Closes either end of an aluminium beam that carries compressed air at 0.6 MPa, rated 1.0. Datum: centre of the beam's end, x across its 40 mm, y along its 80; R4 corners.

In the end are M10 threads, 20 deep, at y = ±20, whose bores carry two separate air supplies, and a 24 mm cavity in the middle. A 2 mm nitrile gasket seals them. Its outline is a 29 mm disc over a round-ended bar, 15.5 wide, on the thread centres; its middle hole is 25.

The cavity needs a G3/8 port, for a plug with a 12 mm thread, a 22 mm head 3 high and a 1.5 mm ring. T-slots open at both narrow sides' middles and at y = ±20 on the broad sides; in the latter, stops 7.6 wide stick out 4 mm past the end, down to 7 mm deep. Nothing may stand proud. At most 25 thick; 1,000 a year.

Two M10 screws into the air bores hold the cap, with sealing rings under their heads because air can follow the thread. If the whole gasket seat, about 1,100 mm², saw 1.0 MPa, the push would be 1.1 kN; the screws give about 5 kN each at 10 N m.

The gasket sits 1.6 mm deep, so it is squeezed 20% when metal meets metal.

Low screw heads sink into 7 mm counterbores, which makes the cap 12 mm thick. That is too thin for the plug's thread, so a 23 mm boss reaches 4 mm into the cavity and gives 11 mm of it.

Notches 9 wide and 10 deep clear the stops. With one at every slot the cap fits either way round. The price is webs under 1 mm beside the counterbores, but the screws don't bear on them.

A thousand a year suits gravity die casting in A356, with 2° of draft, then milling. Two shallow notches let a lever lift the cap.

The part in CadQuery (millimetres):

```python
"""End cap."""

import cadquery as cq

G38 = (16.66, 1.337, 15.25)
BEAM_H = 80
BEAM_T = 40
BEAM_R = 4
SLOT_PITCH = 40
CAVITY_D = 24
END_SLOTS = [(0, s * BEAM_H / 2) for s in (1, -1)]
SIDE_SLOTS = [(s * BEAM_T / 2, y * SLOT_PITCH / 2) for s in (1, -1) for y in (1, -1)]
CAP_T, CAP_EDGE_R, DRAFT, NOTCH, PRY, PAD = 12, 1.2, 2, (9, 10), (16, 1.5, 1), (6, 0.3, 12.5, 31)
CAP_SCREW_SINK, PLUG_SINK = (18, 7), (29.5, 5)
CAP_BOSS = (23, 4)  # reaches into the beam's cavity and takes the plug's whole thread
CAP_HOLE = 10.5
GASKET_LAND = 2.5
GASKET_SEAT = 1.6
GASKET_PLAY = 0.5


def gasket(land, thickness):
    width = CAP_HOLE + 2 * land
    ring = cq.Workplane("XY").circle(CAVITY_D / 2 + land).extrude(thickness)
    return ring.union(cq.Workplane("XY").slot2D(SLOT_PITCH + width, width, 90).extrude(thickness))


def cap_casting():
    """The cap as cast, above its inner face."""
    notch_length = 2 * NOTCH[1] - NOTCH[0]  # between the arc centres
    outline = (
        cq.Sketch()
        .rect(BEAM_T, BEAM_H)
        .push(END_SLOTS)
        .slot(notch_length, NOTCH[0], angle=90, mode="s")
        .reset()
        .push(SIDE_SLOTS)
        .slot(notch_length, NOTCH[0], mode="s")
        .reset()
        .vertices("(>X or <X) exc (>Y or <Y)")
        .fillet(2)
        .reset()
        .vertices("(>Y or <Y) exc (>X or <X)")
        .fillet(2)
        .reset()
        .vertices("(>X or <X) and (>Y or <Y)")
        .fillet(BEAM_R)
        .reset()
    )
    return (
        cq.Workplane("XY")
        .placeSketch(outline)
        .extrude(CAP_T, taper=DRAFT)
        .faces(">Z")
        .edges()
        .fillet(CAP_EDGE_R)
        .faces(">Z")
        .workplane(origin=(0, 0, CAP_T))
        .rarray(2 * PAD[2], 2 * PAD[3], 2, 2)  # ejector-pin pads
        .circle(PAD[0] / 2)
        .cutBlind(-PAD[1])
    )


boss = cq.Workplane("XY", origin=(0, 0, -CAP_BOSS[1])).circle(CAP_BOSS[0] / 2).extrude(CAP_BOSS[1] + GASKET_SEAT)

# notches to lever the cap off
pry = (
    cq.Workplane("XY")
    .pushPoints([(-BEAM_T / 2, 0), (BEAM_T / 2, 0)])
    .slot2D(PRY[0], 2 * PRY[1], 90)
    .extrude(PRY[2])
)

cap = cap_casting().cut(gasket(GASKET_LAND + GASKET_PLAY, GASKET_SEAT)).union(boss).cut(pry)

result = (
    cap.faces(">Z")
    .workplane(origin=(0, 0, CAP_T))
    .pushPoints([(0, 0)])
    .cboreHole(G38[0], PLUG_SINK[0], PLUG_SINK[1])
    .pushPoints([(0, -SLOT_PITCH / 2), (0, SLOT_PITCH / 2)])
    .cboreHole(CAP_HOLE, CAP_SCREW_SINK[0], CAP_SCREW_SINK[1])
)
```
